Please design the cover that closes the gear room on top of the robot's turret and carries the turning motor above it. Take the idler gear's axis as origin and the turret's joint face as height 0. The pinion's axis is 100 mm away along +x.

- The gear room is open to radius 76 about the idler and 40 about the pinion. The turret's flat face ends at radius 94 and 73.
- The idler's upper ball bearing, 42 mm outside, stands from −2 to +10 mm and slides in its seat. A wave washer (2 mm when loaded) and a 0.5 mm shim press on its outer ring from above.
- The motor's stand has a spigot Ø77.96 × 4 on the pinion's axis and four M8 screws on a 92 mm circle, one of them 72° from +x toward +y, which reach 12 mm below it. Its top flange, 180 mm square with a side toward each screw, overhangs the cover 56 mm up.

The motor weighs 23 kg and gives 80 N m at peak; the bearing then sees 2.7 kN. The room holds grease, which must be topped up from above. 400 a year.

Two things must stay true to each other here: the idler's bearing and the motor's pilot, 100 mm apart, because they set how the pinion meshes. So this is one solid plate, milled all over from a 6061 blank in two set-ups.

It is 16 mm thick. The bearing seat, Ø42.01, goes 12.5 mm up from the joint face: 10 for the ring, 2 for the washer, 0.5 for the shim. That leaves a 3.5 mm roof. The ring bears on 42 × 10 mm, so 2.7 kN makes 6.4 MPa. The same thickness gives the stand's M8 screws their full 12 mm of thread.

The Ø78 pilot goes right through, so the pinion's hub can pass. The outline follows the two axes at radius 93 and 72, just inside the turret's face. Six M6 screws hold it, their heads sunk 7 mm, and two 6 mm dowels fix its place. An M6 port for a grease nipple lies 40 mm from the idler's axis, beside the bearing's seat. The flange of the motor's stand hangs 56 mm above it, so the grease gun needs an angled coupler.

The model, in build123d:

```python
"""Gear cover, drawn in the turret's frame.

The origin lies on the turret's turning axis, z is up and the joint face is at z = 323. The idler's axis is at (-125.6, 72.5),
and the pinion's lies 100 from it, 108 degrees from +x.
"""

import math
from typing import NamedTuple
from build123d import *

X, Y, Z = Vector(1, 0, 0), Vector(0, 1, 0), Vector(0, 0, 1)
CUT = Mode.SUBTRACT
PITCH = {3: 0.5, 4: 0.7, 5: 0.8, 6: 1, 8: 1.25, 10: 1.5, 12: 1.75, 16: 2, 20: 2.5}
CLEARANCE = {3: 3.4, 4: 4.5, 5: 5.5, 6: 6.6, 8: 9, 10: 11, 12: 13.5, 16: 18}
COUNTERBORE = {4: 8, 5: 10, 6: 11, 8: 15, 10: 18, 12: 20, 16: 25}
COUNTERSINK = {6: 13.44, 10: 22.4}  # ISO 10642
SNUG = 0.01
SHIM = 0.5  # between the idler's wave washer and the roof of the bearing's seat


def polar(radius, degrees, about=(0, 0)):
    return about[0] + radius * math.cos(math.radians(degrees)), about[1] + radius * math.sin(math.radians(degrees))


def ring(count, circle, start=0):
    return [polar(circle / 2, start + 360 * k / count) for k in range(count)]


def facing(way, x=0, y=0, z=0, turn=0):
    """The plane through x, y, z that looks that way, turned about its normal."""
    first = Y if way.X else X
    return Plane((x, y, z), first.rotate(Axis((0, 0, 0), way), turn), way)


class Bore(NamedTuple):
    """A hole from its mouth: "drill" (through), "flat" (flat-bottomed), "tap" or "ream"."""
    kind: str
    at: Vector
    along: Vector
    d: float
    depth: float
    countersink: float = 0
    fine: float = 0  # the pitch, if not coarse

    @property
    def core(self):
        """Diameter and depth of the drill that goes first."""
        if self.kind == "tap":
            pitch = self.fine or PITCH[self.d]
            return round(self.d - pitch, 1), self.depth + 2 * pitch
        return round(self.d - 0.14, 1) if self.kind == "ream" else self.d, self.depth


def bores(kind, face, points, d, depth, countersink=0):
    return [Bore(kind, face.from_local_coords(p), -face.z_dir, d, depth, countersink) for p in points]


class Bolts(NamedTuple):
    """Socket screws and dowels across a joint face that looks toward the heads."""
    face: Plane
    points: list
    d: int
    length: int
    grip: float
    sink: float = 0  # counterbore or spot face above the head's seat
    dowels: tuple = ()
    pin: int = 6  # dowel diameter; it is two diameters long
    through: float = 0  # thickness of a wall that is tapped right through
    flush: bool = False  # countersunk heads
    reamed: tuple = (0.02, -0.02)  # the dowels' holes over their size, on the heads' side and on the threads' side

    def on(self, plane):
        return self._replace(face=Plane(plane.location * self.face.location))

    def clear(self):
        top, under = self.face.offset(self.grip + self.sink), self.face.offset(self.grip)
        sunk = bores("flat", top, self.points, COUNTERBORE[self.d], self.sink) if self.sink else []
        pins = [Bore("ream", self.face.from_local_coords(p), self.face.z_dir, self.pin + self.reamed[0], self.pin + 1) for p in self.dowels]
        return sunk + bores("drill", under, self.points, CLEARANCE[self.d], self.grip, COUNTERSINK[self.d] if self.flush else 0) + pins

    def tapped(self):
        depth = (self.through or self.length - self.grip) + 2 * PITCH[self.d]
        return bores("tap", self.face, self.points, self.d, depth) + bores("ream", self.face, self.dowels, self.pin + self.reamed[1], self.pin + 1)

    def seats(self):
        return [self.face.location * Pos(*p, self.grip) for p in self.points]

    def pins(self):
        return [self.face.location * Pos(*p, -self.pin) for p in self.dowels]


class Seat(NamedTuple):
    """What a cutter clears above a floor: a diameter, or an outline. A spigot may stay in its middle; lead is the chamfer at its mouth, or on that spigot."""
    name: str
    floor: Plane
    shape: object
    height: float
    lead: float = 0
    spigot: float = 0


SHOULDER_X, SHOULDER_Z = 150, 540
EAR_R = 154
EAR_NIPPLE = Plane(Pos(SHOULDER_X, 133, SHOULDER_Z) * Rot(0, 18, 0) * Pos(0, 0, EAR_R))  # greases the shoulder joint; not on this cover
J1_MODULE, CENTRE_TEETH, IDLER_TEETH, J1_PINION_TEETH = 2.5, 60, 56, 24
J1_GEAR_Z = 295
IDLER_AT = polar(J1_MODULE * (CENTRE_TEETH + IDLER_TEETH) / 2, IDLER_WAY := 150)
J1_MOTOR_AT = polar(J1_MODULE * (IDLER_TEETH + J1_PINION_TEETH) / 2, PINION_WAY := 108, IDLER_AT)
COVER_SEAT, COVER_T, STOOL_H = 323, 16, 76
GEAR_COVER = ((*IDLER_AT, 93), (*J1_MOTOR_AT, 72))
COVER_BOLTS = Bolts(facing(Z, z=COVER_SEAT), [polar(85, a, IDLER_AT) for a in (-95, -140, 175, 35)] + [polar(64, a, J1_MOTOR_AT) for a in (65, 150)], 6, 20, 9, 7,
                    (polar(85, -165, IDLER_AT), polar(64, 108, J1_MOTOR_AT)))
STOOL_AT = facing(Z, *J1_MOTOR_AT, COVER_SEAT + COVER_T)
STOOL_BOLTS = Bolts(Plane.XY, ring(4, 92), 8, 70, 58, STOOL_H - 58 - 5, through=COVER_T)
IDLER_BEARING = 20, 42, 12
GEAR_SEAT = IDLER_BEARING[1] + SNUG
IDLER_SHOULDER = 26
WAVE_HIGH = 2
IDLER_END = IDLER_SHOULDER + IDLER_BEARING[2]
IDLER_ROOF = J1_GEAR_Z + IDLER_END + WAVE_HIGH + SHIM
BOX_BACK = 115
PLATE_T = 15.88
PLATE_BACK = BOX_BACK - PLATE_T
DRUM_END = -108
DRUM_CAP_AT = facing(-Y, y=DRUM_END)
NIPPLES = [("turret", facing(Z, *polar(40, 60, IDLER_AT), COVER_SEAT + COVER_T)), ("turret", EAR_NIPPLE),
           ("elbow", facing(-X, -128, 72, 0)), ("tilt", DRUM_CAP_AT.offset(20)), ("elbow", facing(-X, PLATE_BACK, 130, 292))]


def nipple_hole(k, wall):
    return bores("drill", NIPPLES[k][1], [(0, 0)], 5, wall) + bores("tap", NIPPLES[k][1], [(0, 0)], 6, 8)


COVER_SEATS = [Seat("idler bearing", facing(-Z, *IDLER_AT, IDLER_ROOF), GEAR_SEAT, IDLER_ROOF - COVER_SEAT, 0.5), Seat("stool pilot", STOOL_AT.offset(-COVER_T), 78, COVER_T, 0.5)]
COVER_HOLES = COVER_BOLTS.clear() + STOOL_BOLTS.on(STOOL_AT).tapped() + nipple_hole(0, COVER_T)


def sketch(shape):
    """A face on XY from a diameter, from corners (u, v) or (u, v, radius), or from a tuple of circles (u, v, radius) and their tangents.

    A circle with a negative radius lies outside the face.
    """
    with BuildSketch(mode=Mode.PRIVATE) as drawn:
        if isinstance(shape, (int, float)):
            Circle(shape / 2)
        elif isinstance(shape, tuple):
            pairs = list(zip(shape, shape[1:] + shape[:1]))
            sides = [math.degrees(math.atan2(b[1] - a[1], b[0] - a[0]) - math.acos((a[2] - b[2]) / math.dist(a[:2], b[:2]))) for a, b in pairs]
            with BuildLine():
                for (a, b), come, go in zip(pairs, sides[-1:] + sides, sides):
                    wrap = (go - come) % math.copysign(360, a[2])
                    ThreePointArc(*[polar(a[2], come + wrap * t, a) for t in (0, 0.5, 1)])
                    Line(polar(a[2], go, a), polar(b[2], go, b))
            make_face()
        else:
            add(Face(Wire.make_polygon([p[:2] for p in shape])))
            for u, v, radius in (p for p in shape if p[2:] and p[2]):
                fillet(drawn.vertices().sort_by_distance((u, v, 0))[0], radius)
    return drawn.face()


def slab(shape, plane, height, mode=Mode.ADD, at=((0, 0),)):
    face = sketch(shape)
    extrude([plane.location * Pos(*p) * face for p in at], height, dir=plane.z_dir, mode=mode)


def turn(profile, plane=Plane.XY, mode=Mode.ADD, arc=360):
    """Revolves corners (diameter, z) or (diameter, z, radius) about the plane's normal."""
    section = Plane(plane.origin, plane.x_dir, -plane.y_dir) * sketch([(d / 2, *rest) for d, *rest in profile])
    revolve(section, Axis(plane.origin, plane.z_dir), arc, mode=mode)


def machine(seats):
    for seat in seats:
        d, top, lead = seat.shape, seat.height, seat.lead
        if seat.spigot:
            turn([(seat.spigot, 0), (d, 0), (d, top), (seat.spigot - 2 * lead, top)] + [(seat.spigot, top - lead)] * bool(lead), seat.floor, CUT)
        elif lead:
            turn([(0, 0), (d, 0), (d, top - lead), (d + 2 * lead, top), (0, top)], seat.floor, CUT)
        else:
            slab(seat.shape, seat.floor, seat.height, CUT)


def drill(holes):
    """Threads have their drilled hole below them."""
    cutters = {}
    for hole in holes:
        mouth = Plane(hole.at - hole.along * 0.5, z_dir=hole.along)
        for d, depth in [(hole.d, hole.depth)] + [hole.core] * (hole.kind == "tap"):
            cutters.setdefault((d, round(hole.along.Z)), []).append(Solid.make_cylinder(d / 2, depth + 0.5, mouth))
        if hole.countersink:
            cutters.setdefault("countersinks", []).append(Solid.make_cone(hole.countersink / 2 + 0.5, 1, hole.countersink / 2 - 0.5, mouth))
    for same_size in cutters.values():
        add(same_size, mode=CUT, clean=False)


with BuildPart() as cover:
    slab(GEAR_COVER, COVER_BOLTS.face, COVER_T)
    machine(COVER_SEATS)
    drill(COVER_HOLES)

result = cover.part
```
